A servo motor's power socket stands on this base, which houses the lead connections and passes earth from the motor body to the socket's shell. Positions are from the base's centre, heights from its foot.

- Below: a 36 mm square gasket with a 3.5 mm rim, 1.5 mm thick when clamped. Four M3 threads in the motor body, 10 mm apart along the shaft and 21 mm across. Metal spacers set the gap.
- Above: a socket with a 33.5 mm square flange, four M3 screws 26 mm apart each way, and solder cups hanging 5.5 mm below the top face. Between flange and base lies a 35.4 mm square gasket with a 24 mm bore, 1.5 mm thick when clamped, again with metal spacers round the screws.
- Inside: three 1.6 mm leads rise 12.9 mm behind the centre, up to 4.8 mm either side. They are about 60 to 85 mm long and have to be stowed. An earth screw 3 mm behind the centre stands 3.4 mm high. From the lug under it a fourth 1.6 mm lead, about 60 mm long, runs to the socket and is stowed with the others.
- Coolant splash, IP65.
- Yearly need: 20,000.

The base is a hollow box open at the top, so the fixing screws can sit inside it, out of the coolant. Die casting in A380 forms it without slides. Both ends are then faced, drilled and tapped.

It is 35 mm square at the top and widens by 1.2° a side to about 35.8 mm at the foot, which covers the gasket to within 0.1 mm of its edge. A height of 18.5 mm leaves 10 mm between floor and solder cups for the looped leads.

The floor is 3 mm thick and takes the four M3 screws. A window, about 13.5 mm across and 28.5 mm long at the foot, runs between them. It clears the earth screw, and the leads rise along its end wall without an edge to rub on.

Walls are 2.5 mm at the top and thicken to about 3.5 mm at the floor, with corner bosses for blind M3 threads 7 mm deep. Both faces, the threads and the screw seats stay free of paint, because they carry the earth.

The model, in CadQuery:

```python
"""Connector base."""

from math import radians, tan
import cadquery as cq

STOCK = 0.5
DRAFT_IN = 3
PITCH = {3: 0.5, 4: 0.7, 5: 0.8, 6: 1}
CLEARANCE = {3: 3.4, 4: 4.5, 5: 5.5}
BASE_W = 35
BASE_R = 3.5
BASE_H = 18.5
BASE_WALL, BASE_BOSS_D, ROOM_DRAFT, WINDOW_W, WINDOW_R = 2.5, 7, 2.3, 15, 2.2
BASE_SCREWS, BASE_FLOOR = (10, 21), 3  # M3, inside the base
SOCKET_PITCH = 26
SOCKET_THREAD = (3, 7, 9)


def lean(height, angle=DRAFT_IN):
    return height * tan(radians(angle))


def corners_of(x, y):
    return [(x / 2, y / 2), (-x / 2, y / 2), (-x / 2, -y / 2), (x / 2, -y / 2)]


SOCKET_SCREWS = corners_of(SOCKET_PITCH, SOCKET_PITCH)


def drafted(section, top, depth, angle):
    """A solid from the plane z = top down; section(inset) gives its sketch, and it narrows downward by the angle."""
    lower = section(lean(depth, angle)).moved(cq.Location(cq.Vector(0, 0, -depth)))
    return cq.Workplane("XY", origin=(0, 0, top)).placeSketch(section(0), lower).loft(ruled=True)


def rounded(x, y, radius, inset):
    return cq.Sketch().rect(x - 2 * inset, y - 2 * inset).vertices().fillet(radius - inset).reset()


def tapped(size, thread, depth):
    """The room of a blind tapped hole that goes down from z = 0."""
    core = (size - PITCH[size]) / 2
    return (
        cq.Workplane("XZ")
        .polyline([(0, 0), (size / 2, 0), (size / 2, -thread), (core, -thread), (core, -depth), (0, -depth - lean(core, 20))])
        .close()
        .revolve(360, (0, 0, 0), (0, 1, 0))
    )


def room_section(inset):
    width = BASE_W - 2 * BASE_WALL - 2 * inset
    boss = 2 * BASE_BOSS_D + 2 * inset
    middle = SOCKET_PITCH / 2 - 1
    return (
        cq.Sketch()
        .rect(width, width)
        .rarray(SOCKET_PITCH + BASE_BOSS_D, SOCKET_PITCH + BASE_BOSS_D, 2, 2)
        .rect(boss, boss, mode="s")
        .reset()
        .vertices(cq.selectors.BoxSelector((-middle, -middle, -1), (middle, middle, 1)))
        .fillet(BASE_BOSS_D / 2 + inset)
        .reset()
        .vertices(">X or <X or >Y or <Y")
        .fillet(1.8 - inset)
        .reset()
    )


def socket_room(top, depth):
    """The room under a socket, between four corner bosses; it narrows downward from the plane z = top."""
    return drafted(room_section, top, depth, ROOM_DRAFT).faces("<Z").edges().fillet(0.6)


def base_casting():
    top, depth = BASE_H + STOCK, BASE_H + 2 * STOCK
    body = drafted(lambda inset: rounded(BASE_W, BASE_W, BASE_R, inset), top, depth, -1.2)
    # window for the earth lug and the leads, which rise along a flush wall
    window = drafted(lambda inset: rounded(BASE_W - 2 * BASE_WALL, WINDOW_W, WINDOW_R, inset), top, depth, ROOM_DRAFT)
    return body.cut(socket_room(top, top - BASE_FLOOR)).cut(window)


base = base_casting().intersect(cq.Workplane("XY").rect(2 * BASE_W, 2 * BASE_W).extrude(BASE_H))

screw_holes = cq.Workplane("XY").pushPoints(corners_of(*BASE_SCREWS)).circle(CLEARANCE[3] / 2).extrude(BASE_H)
base = base.cut(screw_holes)

socket_hole = tapped(*SOCKET_THREAD)
for x, y in SOCKET_SCREWS:
    base = base.cut(socket_hole.translate((x, y, BASE_H)))

result = base
```
